This conductor joins the coil of a 220 V contactor to its lower terminal. It carries 0.02 A, and about 0.14 A for a moment at each closing. We need 200,000 a year.

Origin: the middle of the closed end of a slot in the nylon bobbin. x points right, out of the slot; y up; z to the front.

- The slot is 0.3 (y) x 3 mm (z) and 2.6 mm deep. The lead is pushed in and must stay.
- A 0.09 mm winding wire is soldered on just outside the slot, behind z = 3.6.
- A deck spans z = 3.6 to 5.1. Its opening, x = 14.05 to 16.45 and y = -5.6 to -4.55 at the front, flares by 0.55 mm on every side toward the rear and is lowered blind over the lead.
- Beyond it, the lead is soldered to the terminal's edge: plane y = -5.6, x = 15.35 to 16.95, up to z = 13.7.
- A moving arm sweeps everything above y = -0.5 from x = 9.4 to 16.6.

The bobbin can shift 0.2 mm along x at each of a million closings. The terminal stays still.

Current hardly matters here: 0.14 A through the narrowest 1 x 0.3 mm is 0.47 A/mm². The repeated shift of the bobbin does, so I chose phosphor bronze strip, 0.3 mm thick, which is springy and solders well. It is blanked, bent on a multi-slide, tumbled and tinned.

The strip leaves the slot straight and turns down at x = 6.5, ahead of the moving arm. After a 5.45 mm offset it runs on to the terminal. The offset leg stands square to the bobbin's shift, so it bends and spares the soldered joint. Its life over a million closings is still to be tested. The inside bend radius is 1 mm, over three thicknesses, to avoid cracking.

Two barbs make the tang 3.3 mm wide in the 3 mm slot, and its end tapers to 2.4 mm to start easily. A 1 mm wide tag beside the slot takes the winding wire.

The 2 mm tongue narrows to 1 mm at its tip to find the deck opening. It overlaps the terminal's edge by 0.9 mm, and the rest forms a ledge for solder.

CAD program (OpenSCAD, mm):

```openscad
// Lower coil lead, drawn lying flat: x is as in the brief, y points to the front and z down.
// z = 0 is the upper face of the strip in the slot, 0.15 mm above the brief's origin.
// Places such as CORE_X, LEAD_Z and TONGUE_X are in the contactor's own frame, not from this origin.

$fn = 96;

BITE = 0.15;
ROW = 16.5;
COIL_ROW = 17.4;
BLADE_W = 3.6;
TIP_Y = 9.5;
TIP_Z = 48.2;
BLADE_REACH = ROW - TIP_Y;
CORE_X = -19.9;
YOKE = 5.5;
BOBBIN_L = 18.2;
CHEEK = 1.1;
BOBBIN_X = CORE_X + YOKE + BOBBIN_L / 2;
BOBBIN_END = BOBBIN_X + BOBBIN_L / 2;
LEAD_T = 0.3;
LEAD_W = 3;
LEAD_TANG = 6.5;
LEAD_R = 1;
LEAD_X = BOBBIN_END - CHEEK / 2;
LEAD_Y = 3;
LEAD_Z = 36.3;
TONGUE_X = 18.5;  // the end of a lead, which is soldered to the blade of its coil terminal
TONGUE_W = 2;
TONGUE_Y = COIL_ROW - BLADE_REACH - (BLADE_W + LEAD_T) / 2;
LEAD_L = TONGUE_X + TONGUE_W / 2 - LEAD_X;
LEAD_CRANK = TONGUE_Y - LEAD_Y;
SOLDER_X = 3.8;
SOLDER_H = 1.6;

eps = 0.1;
y = LEAD_W / 2;
tip = TIP_Z - LEAD_Z;

function arc(centre, r, from, to) =
    let (steps = $fn / 4)
    [for (i = [0:steps])
        let (a = from + (to - from) * i / steps)
        centre + r * [cos(a), sin(a)]];

// One face of the cranked strip, seen from the side, with the radii of its two bends.
function strip_face(r1, r2) =
    let (
        bend = LEAD_R + LEAD_T / 2,
        c1 = [LEAD_TANG - bend, LEAD_T / 2 + bend],
        c2 = [LEAD_TANG + bend, LEAD_T / 2 + LEAD_CRANK - bend]
    )
    [
        [-eps, c1[1] - r1],
        each arc(c1, r1, -90, 0),
        each arc(c2, r2, 180, 90),
        [LEAD_L + eps, c2[1] + r2]
    ];

module side_profile() {
    under = strip_face(LEAD_R + LEAD_T, LEAD_R);
    over = strip_face(LEAD_R, LEAD_R + LEAD_T);
    polygon([each under, for (i = [len(over) - 1:-1:0]) over[i]]);
}

// A tang with two barbs and a solder tag.
module tang() {
    left = SOLDER_X - 1 / 2;
    right = SOLDER_X + 1 / 2;
    polygon([
        [right, y], [right, y + SOLDER_H], [left, y + SOLDER_H], [left, y],
        [1.7, y], [1.5, y + BITE], [0, y - 0.3],
        [0, -y + 0.3], [1.5, -y - BITE], [1.7, -y],
        [right, -y]
    ]);
}

// A pointed tongue, which stands to the same side as the solder tag.
module tongue() {
    root = LEAD_L - TONGUE_W;
    polygon([
        [LEAD_L, -y], [LEAD_L, tip - 1], [LEAD_L - 0.5, tip],
        [root + 0.5, tip], [root, tip - 1], [root, y + 1], [root - 1, y]
    ]);
}

module outline() {
    tang();
    translate([SOLDER_X, -y]) square([LEAD_L - SOLDER_X, LEAD_W]);
    tongue();
}

intersection() {
    translate([0, tip + 1, 0])
        rotate([90, 0, 0])
            linear_extrude(height = tip + 1 + LEAD_W)
                side_profile();
    translate([0, 0, -eps])
        linear_extrude(height = LEAD_CRANK + LEAD_T + 2 * eps)
            outline();
}
```
